- Cover for two 150 W floodlights that shine down through a glazed opening in a cabinet roof. It swings back by hand for bulb changes and carries the lamps with it.
- Datum: roof surface, centre plane, and the hood's rear outer face.
- Hinge: leaf on the rear face, pin 3 behind it and 3 up; M4 screws at x ±45 and ±135, 15 up.
- Lamps: bolted to the rear sheet by M5 at x ±45 and ±185, 80 up. They fill x ±209, from 42 to 178 forward, up to 145 high.
- Glazing rubber reaches x ±246 and 191 forward.
- Open at 82°, it rests on rubber buffers 25 across and 30 high, centred 183 behind the pin.
- The front should follow the window wall below, which slopes at 47°.
- Separate plates close both ends. An M5 earth stud is needed.
- Room: 350 forward, 200 high. 150 a year.

The lamps hang on the rear sheet, so that sheet, the top and the front are one piece with two bends. DC01 at 1.5 mm folds cleanly and keeps the swinging weight low.

The rear stands 180 high. This clears the lamps, and at 82° it brings the top fold down on the buffers, where the sheet is stiffest. The top runs 157 forward, then the front falls at about 47° to the roof, 325 from the rear face. The width of 620 leaves room beside the glazing rubber for an end plate's foot.

The lamps give off 300 W. Twenty-five slots of 80 x 6 in the rear sheet let it out: two rows low for cool air, three rows near the top for warm. They face backwards, away from the operator.

The laser cuts all holes in the flat: lamp screws, hinge nuts, and the earth stud at x -270, outside the left lamp.

CAD program (FreeCAD, mm):

```python
"""Hood. Its origin is on the roof and the centre plane, at the front edge; y runs back, so the rear outer face is at y = HOOD_L."""

import math

import FreeCAD as App
import Part
from FreeCAD import Vector

THIN = 1.5
KNEE = 1300
ROOF = 1615
BROW = 295
SLOPE = math.degrees(math.atan2(ROOF - KNEE, BROW))
HOOD_W = 620
HOOD_L = 325
HOOD_H = 180
HOOD_BROW = 168
HOOD_EARTH = (-270, 90)
LAMP_XS = (115, -115)
LAMP_Z = 20
LAMP_SCREW_X = 70
LAMP_SCREW_Z = 60
PEDAL_PIN = (24, 28)
PIANO_R = 3
PIANO_HOLES = 12
HINGE_SCREWS = [(x, PEDAL_PIN[0] - PIANO_HOLES) for x in (-135, -45, 45, 135)]


def beside(before, p, after, gap):
    """The corner of a parallel path, gap to the left."""
    a = (p - before).normalize()
    b = (after - p).normalize()
    return p + Vector(1, 0, 0).cross(a + b) * (gap / (1 + a.dot(b)))


def folded(path, t, width):
    """A bent sheet, whose metal lies left of the path (y, z) and whose bends all turn left."""
    near = [Vector(-width / 2, y, z) for y, z in path]
    ends = [near[0] * 2 - near[1], near[-1] * 2 - near[-2]]
    far = [beside(a, p, b, t) for a, p, b in zip([ends[0]] + near, near, near[1:] + [ends[1]])]
    section = Part.Face(Part.makePolygon(near + far[::-1] + near[:1]))
    sheet = section.extrude(Vector(width, 0, 0))
    for corners, r in ((near[1:-1], 2 * t), (far[1:-1], t)):
        middles = [Vector(0, c.y, c.z) for c in corners]
        bends = [e for e in sheet.Edges if any((e.CenterOfMass - m).Length < 0.01 for m in middles)]
        sheet = sheet.makeFillet(r, bends)
    return sheet


def oblong(w, h, x, z, reach=8):
    """A round-ended cutter through the back."""
    y, r = HOOD_L - reach, h / 2
    u = w / 2 - r
    a, b = Vector(x - u, y, z - r), Vector(x + u, y, z - r)
    c, d = Vector(x + u, y, z + r), Vector(x - u, y, z + r)
    edges = [
        Part.LineSegment(a, b).toShape(),
        Part.Arc(b, Vector(x + u + r, y, z), c).toShape(),
        Part.LineSegment(c, d).toShape(),
        Part.Arc(d, Vector(x - u - r, y, z), a).toShape(),
    ]
    return Part.Face(Part.Wire(edges)).extrude(Vector(0, 2 * reach, 0))


def disc(d, x, z, reach=8):
    """A round cutter through the back."""
    return Part.makeCylinder(d / 2, 2 * reach, Vector(x, HOOD_L - reach, z), Vector(0, 1, 0))


HOOD = [(HOOD_L, 0), (HOOD_L, HOOD_H), (HOOD_BROW, HOOD_H), (0, THIN * math.cos(math.radians(SLOPE)))]


def hood_screws():
    return [(x, PIANO_R + PIANO_HOLES) for x, _ in HINGE_SCREWS]


def lamp_screws():
    return [(x + dx, LAMP_Z + LAMP_SCREW_Z) for x in LAMP_XS for dx in (-LAMP_SCREW_X, LAMP_SCREW_X)]


hood = folded(HOOD, THIN, HOOD_W)
cutters = [oblong(80, 6, 100 * i, z) for i in range(-2, 3) for z in (32, 46, 132, 146, 160)]  # vents
cutters += [disc(5.5, x, z) for x, z in lamp_screws()]
cutters.append(disc(5, *HOOD_EARTH))
cutters += [disc(5.4, x, z) for x, z in hood_screws()]

result = hood.cut(cutters)
Part.show(result)
```
